- Rear housing of a drone's twin searchlight. Datum: lamp centre in the seam with the front rim; depths rearward.
- Rim's seam: 66 × 36.4 mm, ends 17.8 mm radius. A neck below it narrows from 24.6 mm wide at 14.6 mm down to 14.2 mm at 21.1 mm down.
- Heat sink plate: 61.4 × 31.8 mm, rear face at 14, clamped against the rim by two 2 × 12 mm screws from behind, 11 mm above and 9 mm below centre. It may reach 95 °C.
- Fins behind it, 14.6 mm either side of centre, 15.5 deep; air leaves them up and down.
- Two 20 × 20 × 6 mm fans behind the fins, front faces at 30.75, blowing forward; 2 mm holes on a 16 mm square.
- A driver circuit ahead of the plate also needs air.
- Two cheeks, 6.8 mm over both, enter the neck from below, with wires behind them.
- A fixed block lies 25.8 mm below centre.
- 10,000 a year.

The hot plate bears directly on this shell, so I mould it in polycarbonate, which stays stiff at 95 °C. The walls are 1.2 mm, 1.1 mm at the neck's sides and floor, and the shell is 38 mm deep.

Two hollow posts reach forward to the plate at 14 mm. The screws sit in them, so two screws clamp plate and rim and close the lamp.

Air comes in through a round 18.6 mm window behind each fan, with a thin cross as guard. Two pegs a fan locate it. Its frame is bonded round the window, so warm air can't be drawn back in. Sixteen slots, eight above and eight below the fins, let it out. They add up to about 580 mm² against 470 mm² at the windows, so they don't choke the fans. Two more openings below air the driver. Slots above and below can't be drawn with the main mould, so each side has a slide.

The neck follows the rim's and is notched for the cheeks and wires. With the light level it stays 4.7 mm above the block.

CAD program (CadQuery, mm):

```python
"""Lamp shell. y points rearward and z up; the brief's datum, the lamp's centre in the seam, lies at (0, -6, 132.6)."""

import math
import cadquery as cq

CLEAR_D = 2.3
WELL_D = 4.4
CHEEK = (2.1, 3.4)
LAMP_WIDE = 66
LAMP_HIGH = 36.4
LAMP_CENTRE = 132.6
LAMP_SEAM = -6
LAMP_BACK = 32
NECK_BOTTOM = 111.5
LED_BOARD_Y = 4.4
LED_BOARD_THICK = 1.6
LAMP_SINK_THICK = 2
FIN_BASE = 1.5
FIN_HIGH = 14
LAMP_FAN, LAMP_FAN_X, LAMP_FAN_HOLES = (20, 6), 14.6, 16  # two fans blow through the fins
LAMP_SCREWS = [(0, LAMP_CENTRE + 11), (0, LAMP_CENTRE - 9)]


def tan(degrees):
    return math.tan(math.radians(degrees))


def oblong(wide, long, r, inset=0.0):
    """A rounded rectangle, drawn in by inset."""
    return cq.Sketch().rect(wide - 2 * inset, long - 2 * inset).vertices().fillet(r - inset)


def pad(section, start, end, plane="XZ", inset=0.0):
    """A section, given as a function of its inset, lofted from start to end with 1 degree of draft."""
    up = -1 if plane == "XZ" else 1  # the normal of XZ is -y
    foot = section(inset).moved(cq.Location((0, 0, up * start)))
    tip = section(inset + abs(end - start) * tan(1)).moved(cq.Location((0, 0, up * end)))
    return cq.Workplane(plane).placeSketch(foot, tip).loft(ruled=True)


def posts(d, start, end, spots, draft):
    """Round bosses or holes along y, of diameter d at start, narrowing by their draft."""
    high = abs(end - start)
    way = cq.Vector(0, 0, math.copysign(1, start - end))
    cone = cq.Solid.makeCone(d / 2, d / 2 - high * tan(draft), high, cq.Vector(0, 0, 0), way)
    return (
        cq.Workplane("XZ", origin=(0, start, 0))
        .pushPoints(spots)
        .eachpoint(lambda loc: cone.moved(loc), True, True)
    )


LAMP_FANS = [(s * LAMP_FAN_X, LAMP_CENTRE) for s in (1, -1)]
LAMP_FAN_BACK = LAMP_BACK - 1.25
LAMP_WELL = LED_BOARD_Y + LED_BOARD_THICK + LAMP_SINK_THICK


def lamp_outline(inset):
    return oblong(LAMP_WIDE, LAMP_HIGH, LAMP_HIGH / 2 - 0.4, inset).moved(cq.Location((0, LAMP_CENTRE, 0)))


def lamp_neck(inset):
    """A trapezoid widening upwards, with its lower corners rounded"""
    slope = (12.3 - 7.1) / 6.5
    bottom, top = NECK_BOTTOM + inset, NECK_BOTTOM + 6.5 - inset
    low, high = (7.1 + slope * (z - NECK_BOTTOM) - inset * math.hypot(1, slope) for z in (bottom, top))
    return (
        cq.Sketch()
        .polygon([(-low, bottom), (low, bottom), (high, top), (-high, top), (-low, bottom)])
        .vertices("<Y")
        .fillet(max(0.8 - inset, 0.1))
    )


def lamp_body(wall=0.0):
    start = LAMP_SEAM - bool(wall)
    can = pad(lamp_outline, start, LAMP_BACK - wall, inset=wall).faces(">Y").edges().fillet(4.5 - wall)
    return can.union(pad(lamp_neck, start, 9 - wall, inset=wall * 0.9))


def fork_notch():
    front, back = CHEEK[1] + 0.35, CHEEK[1] + 0.2
    return (
        cq.Workplane("XY", origin=(0, 0, NECK_BOTTOM - 0.5))
        .polyline([(front, LAMP_SEAM - 1), (back, 4), (-back, 4), (-front, LAMP_SEAM - 1)])
        .close()
        .extrude(2.5)
    )


def lamp_inlets():
    """A round window with a cross behind each fan, whose frame is bonded round it and parts inlet from outlet"""
    bore = LAMP_FAN[0] - 1.4
    windows = cq.Workplane("XZ", origin=(0, LAMP_BACK + 1, 0)).pushPoints(LAMP_FANS).circle(bore / 2).extrude(3)
    for size in ((1, 22), (22, 1)):
        bars = cq.Workplane("XZ", origin=(0, LAMP_BACK + 2, 0)).pushPoints(LAMP_FANS).rect(*size).extrude(5)
        windows = windows.cut(bars)
    return windows


def lamp_outlets(side):
    """Slots over (1) or under (-1) the fins; the last one below airs the driver"""
    start, end = LAMP_CENTRE + side * 22, LAMP_CENTRE + side * 12
    slot = pad(lambda inset: oblong(3.2, FIN_HIGH - 1.5, 1, inset), start, end, "XY")
    spots = [(LAMP_FAN_X + 4.6 * k - 6.9, LAMP_WELL + FIN_BASE + FIN_HIGH / 2) for k in range(4)]
    slots = [slot.translate((s * x, y, 0)) for x, y in spots for s in (1, -1)]
    if side < 0:
        vent = pad(lambda inset: oblong(8, 5, 1, inset), start, end, "XY")
        slots += [vent.translate((s * 17.4, 0, 0)) for s in (1, -1)]
    return slots


shell = lamp_body().cut(lamp_body(1.2).cut(posts(6.6, LAMP_WELL, LAMP_BACK, LAMP_SCREWS, -1)))
shell = (
    shell.cut(fork_notch())
    .cut(posts(WELL_D, LAMP_WELL + 1.5, LAMP_BACK + 1, LAMP_SCREWS, -1))
    .cut(cq.Workplane("XZ", origin=(0, LAMP_WELL + 2, 0)).pushPoints(LAMP_SCREWS).circle(CLEAR_D / 2).extrude(3))
    .cut(lamp_inlets())
)
for slot in lamp_outlets(1) + lamp_outlets(-1):
    shell = shell.cut(slot)

# pegs for the fans
pegs = [
    (i * (LAMP_FAN_X + LAMP_FAN_HOLES / 2), LAMP_CENTRE + j * LAMP_FAN_HOLES / 2)
    for i in (1, -1)
    for j in (1, -1)
]
shell = shell.union(posts(1.9, LAMP_BACK - 1, LAMP_FAN_BACK - 3, pegs, 1))

result = shell
```
